Drive wheels on a warehouse vehicle are bolted on from outside, through a pocket 76 mm across in the wheel's face. A cap has to cover the pocket so that feet and wrapping film do not catch on the screw heads, and come off when the wheel is changed.

- The iron wheel core is 142 mm across and has twelve M4 threads, 10 mm deep, on a 113 mm circle.
- The pocket is 10 mm deep. Six M8 screw heads, 13 mm across, stand in it on a 48 mm circle, in line with every second M4 thread, and end 2 mm below the core's face.
- The tyre surrounds the core and stands 4 mm out beyond its face.
- Rack legs pass close by, so nothing may stand more than 8 mm out from the core's face.
- The wheel turns at 150 rpm in powder dust; the cap carries no load but knocks.
- After months in dust the cap may stick, and the fitter has only hand tools.
- 600 a year.

A flat disc does the job. I cut it by laser from 4 mm aluminium, so it fills the recess inside the tyre and ends flush with it, where knocks reach it least. Its 141.4 mm diameter leaves 0.3 mm to the tyre all round.

Countersunk M4 screws keep the face smooth. Their countersinks go 2.25 mm deep and leave 1.75 mm of straight hole under them, so the heads do not pull through a sharp edge. The holes are drilled and countersunk on the mill, and the disc is powder coated.

Two 7 mm holes, 48 mm apart, lie over the pocket. A hook goes through them and pulls the cap off. The cap must go on with these holes between the wheel's screw heads, where the hook has 10 mm of depth; turned by one M4 screw, it fits as well, but both holes then lie over heads with only 2 mm behind them. The fitter sees through the holes which way it is. Four holes of 4.2 mm, midway between screws on the same circle, have solid core behind them, so thread-cutting M5 screws driven into them press the cap free if it sticks.

The part in build123d (millimetres):

```python
"""Wheel cap."""

import math
from build123d import *

CORE_D = 142
CAP_T = 4
CAP_PCD, CAP_PULL_HOLES = 113, 48
FREE_HOLE = {3: 3.4, 4: 4.5, 5: 5.5, 6: 6.6, 8: 9, 10: 11}
UP = (Align.CENTER, Align.CENTER, Align.MIN)
SIDES = (-1, 1)


def sin(degrees):
    return math.sin(math.radians(degrees))


def cos(degrees):
    return math.cos(math.radians(degrees))


def ring(pcd, count, start=0, at=(0, 0)):
    """The points of a bolt circle."""
    return [(at[0] + pcd / 2 * cos(start + k * 360 / count), at[1] + pcd / 2 * sin(start + k * 360 / count)) for k in range(count)]


def grid(dx, dy, at=(0, 0)):
    """The corners of a rectangle, or two points if one side is 0."""
    return sorted({(at[0] + i * dx / 2, at[1] + j * dy / 2) for i in SIDES for j in SIDES})


CAP_SCREWS, CAP_JACK_HOLES = ring(CAP_PCD, 12), ring(CAP_PCD, 4, -15)


def rounds(points, d, z0, z1, mode=Mode.ADD, plane=Plane.XY):
    """Cylinders from z0 to z1 at points of a plane, in the piece being built."""
    with Locations(*[plane.location * Pos(x, y, min(z0, z1)) for x, y in points]):
        Cylinder(d / 2, abs(z1 - z0), align=UP, mode=mode)


def holes(points, d, z0, z1, plane=Plane.XY):
    rounds(points, d, z0, z1, Mode.SUBTRACT, plane)


CENTRE = [(0, 0)]

with BuildPart() as piece:
    rounds(CENTRE, CORE_D - 0.6, 0, CAP_T)
    holes(CAP_JACK_HOLES, 4.2, 0, CAP_T)
    holes(grid(CAP_PULL_HOLES, 0), 7, 0, CAP_T)
    with Locations(*[(x, y, CAP_T) for x, y in CAP_SCREWS]):
        CounterSinkHole(FREE_HOLE[4] / 2, 4.5, counter_sink_angle=90)

result = piece.part
```
